Below the robot's rear hatch, the electronics and castors are still open to view and to feet. Cover them with a skirt. Heights are above ground, x from the centreline.

Four M5 standoffs on the welded frame carry it, at x = ±165 mm and heights of 265 and 385 mm. The hatch above ends at 400 mm, 10 mm further in. The side covers are 518 mm apart.

Three 30 mm knobs and sockets must stay within reach through the skirt, at x = 0 and ±66 mm, 307 mm up. They sit on a rack on rubber mounts, so they move a little.

Each rear castor swivels about x = ±130 mm, only 58 mm in front of the skirt. Its wheel sweeps 102 mm around that axis and reaches 125 mm up.

Keep at least 50 mm off the ground. Expect kicks, spray and grit; build three a year.

All four standoffs lie in one plane, so the skirt is a flat sheet where it hangs on them; below, two bends lead it out over the castors. It is 3 mm DC01 steel, cut by laser, folded, welded at its ends and powder coated against spray. M5 × 8 screws go 5 mm into the standoffs. Midway between these, where the middle opening leaves 127 mm of the flat part's height, that part alone takes at most 4 × 280 MPa × 191 mm³ / 330 mm = 648 N before it bends for good. A harder kick dents it, but it still covers.

The castors swing 102 − 58 = 44 mm out past the skirt's inner face. A flat sheet would need an arch there, which leaves the wheels open to feet, and legs beside it: 18.5 mm wide, 125 mm long and of 2 mm steel, these would bend for good at 280 MPa × 12.3 mm³ / 125 mm = 28 N. So the sheet slopes out from 245 mm down to 125 mm, and runs on straight down to 60 mm as a guard. The guard's inner face is 70 mm further out than the skirt's, which clears the wheels by 26 mm. Two end plates of the same steel, welded in, close its sides up to the side covers; the wheels stay 23 mm from them. Grit slides off the slope.

A kick at the guard's foot bends the sheet at the lower screws, 205 mm higher. In the middle it takes at most 280 MPa × 757 mm³ / 205 mm = 1034 N before it bends for good. At an end, half the width carries 1.28 times the kick, so it takes at most 280 MPa × 378 mm³ / (1.28 × 205 mm) = 403 N. What gives is the 20 mm of flat sheet under the lower screws and, in effect, a third of the 120 mm above them: at 1034 N the foot springs in by some 1034 N × (205 mm)² × 60 mm / (210,000 MPa × 1163 mm⁴) = 11 mm, and stays off the wheels. A harder kick can leave the guard rubbing on them; it must then be straightened.

The sheet is 517 mm wide and ends at 408 mm, so it overlaps the hatch by 8 mm and hides its edge.

The three openings are 36 mm for 30 mm knobs: 3 mm all round for the rack's movement. The screw holes are 6.2 mm for M5, to take up the frame's welding error.

The model, in build123d:

```python
"""Rear skirt with its castor guard: x from the centreline, y the height above ground, z inward, with the standoffs' ends at z = 2."""

import math
from dataclasses import dataclass
from functools import partial
from build123d import *

Z = Vector(0, 0, 1)
LOOSE = 6.2  # a hole in which an M4 or M5 screw can be set, or take up a weldment's error


def both(points):
    """Points and their mirror images across the first coordinate; half an outline gives the whole."""
    return [*points, *((-p[0], *p[1:]) for p in reversed(points) if p[0])]


def inset(corners, by):
    """Corners (a, b, radius) of the outline that lies so far inside the given one."""
    points = [Vector(*c[:2]) for c in corners]
    sense = math.copysign(1, sum(p.cross(q).Z for p, q in zip(points, points[1:] + points[:1])))
    moved = []
    for k, p in enumerate(points):
        come, go = (p - points[k - 1]).normalized(), (points[(k + 1) % len(points)] - p).normalized()
        q = p + Z.cross(come + go) * (sense * by / (1 + come.dot(go)))
        r = corners[k][2] if len(corners[k]) > 2 else 0
        moved.append((q.X, q.Y, r and r - by * sense * math.copysign(1, come.cross(go).Z)))
    return moved


def rounded(corners, closed=True):
    """Lines and tangent arcs through corners (a, b, radius)."""
    points, turns = [Vector(*c[:2]) for c in corners], []
    for k, p in enumerate(points):
        if len(corners[k]) < 3 or not corners[k][2]:
            turns.append([p])
            continue
        back, on = (points[k - 1] - p).normalized(), (points[(k + 1) % len(points)] - p).normalized()
        r, half = corners[k][2], math.acos(back.dot(on)) / 2
        turns.append([p + back * (r / math.tan(half)), p + (back + on).normalized() * (r / math.sin(half) - r), p + on * (r / math.tan(half))])
    edges = []
    for k, turn in enumerate(turns):
        if len(turn) == 3:
            edges.append(Edge.make_three_point_arc(*turn))
        start = turns[(k + 1) % len(turns)][0]
        if (closed or k + 1 < len(turns)) and (start - turn[-1]).length > 1e-6:
            edges.append(Edge.make_line(turn[-1], start))
    return edges


def sketch(corners, by=0):
    return Face(Wire(rounded(inset(corners, by))))


def disc(d, at=(0, 0)):
    return Pos(*at) * Face(Wire.make_circle(d / 2))


def pad(face, start, end, on=Plane.XY, mode=Mode.ADD):
    """Extrudes a sketch, or a list of corners, between two heights over a plane."""
    extrude(on.offset(start) * (sketch(face) if isinstance(face, list) else face), end - start, dir=on.z_dir, mode=mode)


def pins(points, d, start, end, on=Plane.XY, mode=Mode.ADD):
    extrude([on.offset(start) * disc(d, p) for p in points], end - start, dir=on.z_dir, mode=mode)


holes = partial(pins, mode=Mode.SUBTRACT)
SIDE = Plane.YZ  # sketches in (y, z) with heights along +x
FLANK_X = 259
FLANK_BAY = [(480, 408), (138, 408, 30), (50, 335, 20), (-238, 335, 30), (-193, 660, 65), (137, 678, 26), (90, 900), (480, 900)]
SONAR_AT = (140, 310)
CHEST_LENS = (0, 1060)
SCANNER_Z = 435


def fold(path, half_width, thickness):
    """Sheet whose middle runs through corners (y, z, radius), with its bends along x."""
    points, faces = [Vector(*c[:2]) for c in path], []
    ways = [(b - a).normalized() for a, b in zip(points, points[1:])]
    for out in (thickness / 2, -thickness / 2):
        side = []
        for p, corner, come, go in zip(points, path, ways[:1] + ways, ways + ways[-1:]):
            q = p + Z.cross(come + go) * (out / (1 + come.dot(go)))
            side.append((q.X, q.Y, corner[2] - out * math.copysign(1, come.cross(go).Z) if len(corner) > 2 else 0))
        faces.append(side)
    pad(faces[0] + faces[1][::-1], -half_width, half_width, SIDE)


TUBE = 40
HALF = TUBE / 2
RAIL_X = 165
BASE_Z = 220
PAN_T = 3
SHELF_T = 4
FLOOR_Z = BASE_Z + HALF + PAN_T
SKIRT_SCREWS = (265, 385)
INFILL_X = FLANK_X - 0.5
SKIRT_T, SEAT_Z = 3, 2  # thickness, and the inner face, which lies on the standoffs
GUARD_OUT = 70  # the guard stands so far out from the skirt, clear of the castors' sweep
GUARD_TOP, GUARD_KNEE, GUARD_FOOT = 245, 125, 60  # heights of its two bends and its lower edge
BUFFER_H = 20
PILLAR_H = 150
SHELF_Z = [FLOOR_Z + BUFFER_H + SHELF_T + k * (PILLAR_H + SHELF_T) for k in range(3)]  # upper faces
KNOB_Z = 40
EAR = 14


@dataclass(frozen=True)
class Unit:
    """A bought box on a flange with two screw ears. It stands on a shelf of the rack, on a scanner wing or under the castor plate, or on the sensor plate if shelf is None."""

    name: str
    sold_as: str
    size: tuple
    grams: int
    finish: str
    shelf: int | str | None
    places: tuple
    extra: str = ""
    lift: int = 0
    studs: tuple = ()

    def ears(self, at=(0, 0)):
        return [(at[0] + s * 25 * (self.extra == "knob"), at[1] + s * (self.size[1] + EAR) / 2) for s in (1, -1)]

    def place(self, at):
        return Pos(*at, self.lift) * Rot(0, 0, 180 * (self.shelf == "wing" and at[0] < 0))


UNITS = [
    Unit("Wheel driver", "brushless servo drive 24 V, 30 A, 60 A peak, CAN, two-channel safe torque off, brake output", (44, 120, 85), 900, "black anodised aluminium", 0, ((105, 200), (-105, 200)), "fins"),
    Unit("Contactor", "DC contactor 1-pole 150 A with mirror contact, suppressed coil 24 V", (50, 56, 90), 550, "dark grey plastic", 0, ((32, 235), (-32, 235)), studs=((-14, 0), (14, 0))),
    Unit("Main breaker", "battery isolator and circuit breaker 1-pole 100 A, with a tap fused 15 A on its battery side", (70, 40, 90), 380, "red plastic", 0, ((0, 312),), "knob", studs=((-20, 0), (20, 0))),
    Unit("Fuse box", "distribution block 150 A with negative bar and MIDI fuses, 2 x 40 A and 3 x 30 A", (130, 60, 90), 650, "black plastic", 0, ((0, 146),), studs=((-20, 14), (20, 14), (52, 0))),
    Unit("Charge socket", "charging socket 15 A with two pilot contacts and a spring lid", (60, 40, 60), 120, "black plastic", 0, ((66, 312),), "knob"),
    Unit("Release switch", "key switch 6 A with spring return, in a case", (60, 40, 60), 120, "black plastic", 0, ((-66, 312),), "knob"),
    Unit("Computer", "fanless vehicle computer 9-36 V 60 W with five CAN ports, video encoder, audio amplifier and Ethernet switch", (200, 120, 62), 3400, "black anodised aluminium", 1, ((0, 172),), "fins"),
    Unit("Brake chopper", "shunt regulator 30 V with resistor 0.4 ohm, 2 kW for 1 s, 100 W", (110, 50, 60), 700, "aluminium", 1, ((-35, 300),), "fins"),
    Unit("Safety relay", "configurable safety controller 24 V, 20 safe inputs, 8 safe outputs, CAN", (110, 70, 50), 450, "yellow plastic", 2, ((50, 290),)),
    Unit("Radio", "WLAN radio with remote stop receiver (two contacts), satellite receiver and inertial unit, USB, 5 W", (70, 70, 32), 420, "grey paint", 2, ((-55, 290),)),
    Unit("Rear scanner", "outdoor safety laser scanner 270 deg, 24 V 4 W, two OSSD outputs, Ethernet", (60, 56, 68), 650, "black plastic", "wing", ((265, 300), (-265, 300)), "drum"),
    Unit("Side camera", "sealed fisheye camera 160 deg, USB", (30, 26, 32), 90, "black plastic", "wing", ((308, 165), (-308, 165)), "eye", 70),
    Unit("Floor sensor", "optical drop-off sensor 24 V, two OSSD outputs", (36, 26, 36), 70, "black plastic", "under", ((0, 390),), "lens"),
    Unit("Front scanner", "outdoor safety laser scanner 90 deg, 24 V 4 W, two OSSD outputs, Ethernet", (60, 60, 88), 650, "black plastic", None, ((0, SCANNER_Z),), "lens"),
    Unit("Loudspeaker", "weatherproof loudspeaker 8 ohm 15 W", (150, 62, 90), 800, "black plastic", None, ((0, 285),)),
    Unit("Sonar", "ultrasonic range sensor 24 V, CAN", (42, 22, 14), 40, "black plastic", None, (SONAR_AT, (-SONAR_AT[0], SONAR_AT[1])), "heads", 80),
    Unit("Microwave detector", "24 GHz microwave person detector, 50 m, 24 V, CAN", (110, 80, 45), 700, "light grey plastic", None, ((0, 880),)),
    Unit("Chest camera", "sealed wide-angle camera with microphone, USB", (32, 26, 54), 110, "aluminium", None, (CHEST_LENS,), "lens"),
]


def at(origin=(0, 0, 0), z=Z, x=None):
    return Plane(origin, x_dir=x, z_dir=z).location


knobs = [(unit.places[0][0], SHELF_Z[0] + KNOB_Z) for unit in UNITS if unit.extra == "knob"]
middle = SEAT_Z - SKIRT_T / 2
path = [(FLANK_BAY[0][1], middle), (GUARD_TOP, middle, 5), (GUARD_KNEE, middle - GUARD_OUT, 5), (GUARD_FOOT, middle - GUARD_OUT)]
end_plate = [*(c[:2] for c in path[1:]), (GUARD_FOOT, middle)]

with BuildPart() as skirt:
    fold(path, INFILL_X, SKIRT_T)
    for x in (-INFILL_X, INFILL_X - SKIRT_T):  # welded in
        pad(end_plate, x, x + SKIRT_T, SIDE)
    holes(both([(RAIL_X, z) for z in SKIRT_SCREWS]), LOOSE, SEAT_Z - SKIRT_T, SEAT_Z)
    holes(knobs, 36, SEAT_Z - SKIRT_T, SEAT_Z)

result = skirt.part
```
